The fixed side of a breaker's line contact carries 16 A continuously and must send the arc of a 6 kA fault away from the contact tip. One per breaker, 500,000 a year.

Origin at the centre of the seat for the contact tip, which is 3.5 mm square and hangs below it; x toward the operator, y up. The moving arm meets the tip from below and runs forward to its pivot at (19.5, -6). Current arrives through a vertical 1.6 mm copper wire, whose rear side is at x = 5.8, straight from y = 2.2 to 5.5 and 1.7 mm to one side. The steel plates that split the arc fill the space from x = -14.3 to -0.7 and from y = 11 to 23. The arc must reach their front end.

The arc has to be driven rearward and up, and the current itself can do that. I feed the tip from the front: current runs back along this strip to the tip and forward again along the arm. The two opposed paths repel, and the loop blows the arc away from the pivot.

The strip is 1.2 x 4.6 mm copper, silver-plated, made in a progressive die with 1 mm inside every bend. Its front tail stands upright beside the feed wire for the weld. The flat between the lower bends is 5.4 mm long, enough for the 3.5 mm tip.

Behind the tip the strip turns up and becomes a horn. It leans forward again to x = 0 and runs up to y = 23, level with the top of the plates and 0.7 mm in front of them. The arc's foot can follow it without a break.

The part in CadQuery (millimetres):

```python
"""Line contact.

The brief's origin, the centre of the tip's seat, is at (33, 37, -0.45) here; the feed wire lies to the +z side of it.
"""

import cadquery as cq

BAR_T = 1.2
BAR_W = 4.6
BAR_R = 1
PLATE_X = 33.6
TAIL_X = 38.2
HORN = [(PLATE_X, 60), (PLATE_X, 47), (29.6, 41.5)]
LINE_CONTACT = [*HORN, (HORN[-1][0], 37.6), (TAIL_X, 37.6), (TAIL_X, 43)]


def band(path, thickness, width, radius=0.2):
    """A strip or rib seen on edge, with this radius inside its bends."""
    points = [cq.Vector(*p) for p in path]
    ways = [(b - a).normalized() for a, b in zip(points, points[1:])]
    left, right, bends = [], [], []
    for point, before, after in zip(points, ways[:1] + ways, ways + ways[-1:]):
        along = before + after
        mitre = cq.Vector(-along.y, along.x) * (thickness / 2 / (1 + before.dot(after)))
        turn = before.cross(after).z
        for edge, side in ((left, 1), (right, -1)):
            corner = (point + mitre * side).toTuple()
            edge.append(corner[:2])
            if turn:
                bends.append((corner, radius + thickness * (turn * side < 0)))

    body = (
        cq.Workplane("XY", origin=(0, 0, -width / 2))
        .polyline(right + left[::-1])
        .close()
        .extrude(width)
    )
    for corner, r in bends:
        body = body.edges(cq.selectors.NearestToPointSelector(corner)).fillet(r)
    return body


result = band(LINE_CONTACT, BAR_T, BAR_W, BAR_R)
```
